- Job: lead a 28 kg battery pack on to its tray in a driverless vehicle, and keep it straight. One guide stands on each side.
- Datum: the middle of the tray's top face; the pack enters from the −y end.
- Pack: 270 wide, 330 long, centred on the datum. It is pushed in by hand by one fitter who cannot see its far end.
- Tray: folded steel, with upright side faces at x = ±136 that run down to 38 below the top. The fold at the top has an outside radius of 6.
- Play wanted between pack and guide: about 1 mm a side.
- The outer face also carries stick-on cable mounts, 19 mm square, centred 13 mm above the tray's top at y = −95 and +85.
- Indoors, with some coolant mist.
- 300 a year.

The pack needs a wide mouth and then a close, straight run. A strip of 2 mm S235, laser-cut and bent once, gives both, and it welds straight to the steel tray.

The strip lies against the tray's side at x = 136, which leaves the 270 mm pack 1 mm of play on each side. It runs straight from y = −150 to the pack's far end at 165. At the entry it flares outward by 15 mm over 40 mm of length, so a pack that arrives well off centre is steered in.

The strip is 40 mm high. Of this, 16 mm overlaps the tray and 24 mm stands above it. The tray's fold takes the upper 6 mm of the overlap, which leaves 10 mm flat against its side for welding. The cable mounts reach up to 22.5 mm, so they find a full flat face.

The shape is the same above and below its mid-height. Turned over, it fits the other side, and one cut file covers all 300.

The model, in FreeCAD:

```python
"""Battery guide. Welded on the tray's side; its flared end leads the pack in.

Drawn for the +x side. x and y start at the middle of the tray; z = 0 is the strip's mid-height, 4 above the tray's top."""

import math
import FreeCAD as App
import Part
from FreeCAD import Vector

BATTERY_W = 270
BATTERY_L = 330
BATTERY_PLAY, GUIDE_T, GUIDE_H, GUIDE_FLARE = 1, 2, 40, 15

half, end = BATTERY_W / 2 + BATTERY_PLAY + GUIDE_T, BATTERY_L / 2
bottom = -GUIDE_H / 2

tip = Vector(half + GUIDE_FLARE, -end - 25, bottom)
corner = Vector(half, 15 - end, bottom)
angle = math.atan2(tip.x - corner.x, corner.y - tip.y)

# The bend's inside radius is the sheet's thickness
inside = GUIDE_T
outside = inside + GUIDE_T
centre = corner + Vector(inside, inside * math.tan(angle / 2), 0)


def across(turn):
    """The direction through the sheet, towards the battery, at a turn into the bend."""
    return Vector(-math.cos(turn), -math.sin(turn), 0)


inner = [centre + across(turn) * inside for turn in (angle, angle / 2, 0)]
outer = [centre + across(turn) * outside for turn in (0, angle / 2, angle)]
top_near = Vector(half, end, bottom)
top_far = Vector(half - GUIDE_T, end, bottom)
tip_far = tip + across(angle) * GUIDE_T

section = Part.Wire([
    Part.LineSegment(tip, inner[0]).toShape(),
    Part.Arc(*inner).toShape(),
    Part.LineSegment(inner[2], top_near).toShape(),
    Part.LineSegment(top_near, top_far).toShape(),
    Part.LineSegment(top_far, outer[0]).toShape(),
    Part.Arc(*outer).toShape(),
    Part.LineSegment(outer[2], tip_far).toShape(),
    Part.LineSegment(tip_far, tip).toShape(),
])
guide = Part.Face(section).extrude(Vector(0, 0, GUIDE_H))

result = guide
Part.show(result)
```
